- Two of these brace a drone's frame, one each side. Each stands between the middle deck and the top deck, and brings the top deck's forward push down to the middle deck.
- The decks' facing surfaces are 35 mm apart.
- Datum: x forward and y sideways from body centre. Both decks have 4.5 mm holes at (43, 92) and (59, 92).
- From above, M4 screws reach 7 mm past the deck. From below, long M4 screws, which also hold a second bar under the middle deck, reach 9 mm past it.
- Room: y from 86.8 (a cable grommet) to 98 (the side panel).
- Load at full thrust: up to 820 N forward at the top deck, which makes 31 N m at the middle deck.
- 300 a year.

A plain block is enough here: 25 × 10 mm flat bar in 6061-T6, sawn to 35 mm, drilled and tapped in a jig, then anodised. Only the two ends need to be square. Flat bar is commonly stocked 25 mm wide, and no neighbour needs more.

The long side lies fore and aft, in line with the push. At the foot, 31 N m on the section less its two holes gives about 34 MPa, which 6061-T6 bears easily. Turned the other way the bar wouldn't fit between grommet and panel.

The screws matter more than the bar. With a 16 mm pitch the moment pulls a lower screw with roughly 31 / 0.016 = 1.9 kN, which an M4 carries. The lower threads are therefore 10.5 mm deep and take the full 9 mm of screw. All four threads are blind, so each end is tapped from its own side. For the upper screws 8.5 mm would do, but the ends look alike, and in a bar fitted upside down the long screws, which reach 0.5 mm further than that, could jam before they clamp. The upper threads are therefore 10.5 mm deep too, and either end can go down.

The model, in CadQuery:

```python
"""Upper web. The origin is the middle of its foot, which stands on the middle deck at (51, 92) or (51, -92); x is forward, z up."""

import cadquery as cq

ROOT_H = 35
PITCH = {2: 0.4, 2.5: 0.45, 3: 0.5, 4: 0.7, 6: 1}  # ISO coarse threads
WEB = (25, 10)
WEB_PITCH = 16
WEB_TAP = 10.5  # at both ends, so that either can go down
SIDES = (-1, 1)


def tapped(body, d, depth, face, points):
    """Blind threads, with the tap drill's run-on."""
    return (
        body.faces(face)
        .workplane()
        .pushPoints(points)
        .cboreHole(d - PITCH[d], d, depth, depth + 2 * PITCH[d])
    )


WEB_HOLES = [(x * WEB_PITCH / 2, 0) for x in SIDES]


def make_upper_web():
    web = cq.Workplane("XY").box(*WEB, ROOT_H, centered=(True, True, False))
    web = tapped(web, 4, WEB_TAP, ">Z", WEB_HOLES)
    web = tapped(web, 4, WEB_TAP, "<Z", WEB_HOLES)
    return web


result = make_upper_web()
```
